Behind the film of a centrifuge's keypad, this part guides nine key caps and carries their circuit board. Datum is the centre of the console opening, on its outer face: 195 x 68 mm, narrowing at 30° a side through a 3 mm wall. The film's underside lies 0.4 mm below that face. Caps of 13 mm stand at (76.5, 17), (56, 17), (56, -1.5), (-81.5, 17), (-25, -18), (0, -18), (25, -18) and (-81.5, -21), and a 20 mm cap at (76.5, -19); each has a flange 2 mm wider behind. A display of 77.4 x 11 mm is centred at (-2.5, 7.5). The board lies 11 mm deep; 2.9 mm tapping screws reach 7.9 mm past it at (-81.5, -2), (-12.5, -24), (40, -18), (74, 1) and (0, 24). Keys take 4.5 N. Flame rating is V-0; 1,000 a year.

Five screw bosses and ten openings in one small plate suit injection moulding, and flame-retardant ABS meets V-0. The plate is 2.6 mm thick, from 0.4 to 3 mm deep, so the film has its recess. Its lower edge is bevelled at 30° like the opening, which centres it and gives a surface for glue.

The key holes are 13.4 and 20.4 mm, 0.2 mm wider than the caps on each side and narrower than their flanges, so no cap can push out through the film. The display window is 78 x 11.5 mm.

Five bosses, about 6 mm across, reach down to the board at 11 mm. Their holes taper from 2.4 to 2.2 mm for the screws to cut into. Each runs 0.7 mm into the plate, which leaves 0.8 mm beyond the screw's end.

The part in CadQuery (millimetres):

```python
"""Key panel. It backs the foil, and guides a plunger from each key to its switch"""

import cadquery as cq

WALL = 3
KEYPAD_SIZE = (195, 68)
KEYPAD_BEVEL = 30
KEYPAD_SUNK = 0.4
FOIL = (KEYPAD_SIZE[0] - 1.8, KEYPAD_SIZE[1] - 1.8, 1.6)
KEY_D = 13
START_D = 20
KEY_BOARD_Z = -11
BLUE_KEYS = [(-81.5, 17), (-25, -18), (0, -18), (25, -18)]
PALE_KEYS = [(76.5, 17), (56, 17), (56, -1.5)]
STANDBY_KEY, START_KEY = (-81.5, -21), (76.5, -19)
KEYS = [START_KEY, *PALE_KEYS, *BLUE_KEYS, STANDBY_KEY]
WINDOW, WINDOW_SIZE = (-2.5, 7.5), (78, 11.5)
KEY_BOSSES = [(-81.5, -2), (-12.5, -24), (40, -18), (74, 1), (0, 24)]


def turned(*corners):
    """A body of revolution through corners (r, z)."""
    return cq.Workplane("XZ").polyline(corners).close().revolve(360, (0, 0, 0), (0, 1, 0))


def keypad_seat():
    """The countersunk opening in the console, in the keypad's own frame."""
    outline = cq.Sketch().rect(*KEYPAD_SIZE).vertices().fillet(2.5).reset()
    return cq.Workplane("XY").placeSketch(outline).extrude(-WALL, taper=KEYPAD_BEVEL)


foil = (
    cq.Workplane("XY", origin=(0, 0, -KEYPAD_SUNK))
    .rect(FOIL[0], FOIL[1])
    .extrude(-WALL)
    .edges("|Z")
    .fillet(FOIL[2])
)
pilot_holes = (
    cq.Workplane("XY", origin=(0, 0, -WALL))
    .pushPoints(KEY_BOSSES)
    .circle(2.2 / 2)
    .extrude(0.7)
)
boss = turned((1.2, KEY_BOARD_Z), (2.9, KEY_BOARD_Z), (3, -WALL), (1.1, -WALL))

panel = (
    keypad_seat()
    .intersect(foil)
    .pushPoints(KEYS[1:])
    .hole(KEY_D + 0.4)
    .pushPoints([START_KEY])
    .hole(START_D + 0.4)
    .pushPoints([WINDOW])
    .rect(*WINDOW_SIZE)
    .cutThruAll()
    .cut(pilot_holes)
)
for x, y in KEY_BOSSES:
    panel = panel.union(boss.translate((x, y, 0)))

result = panel
```
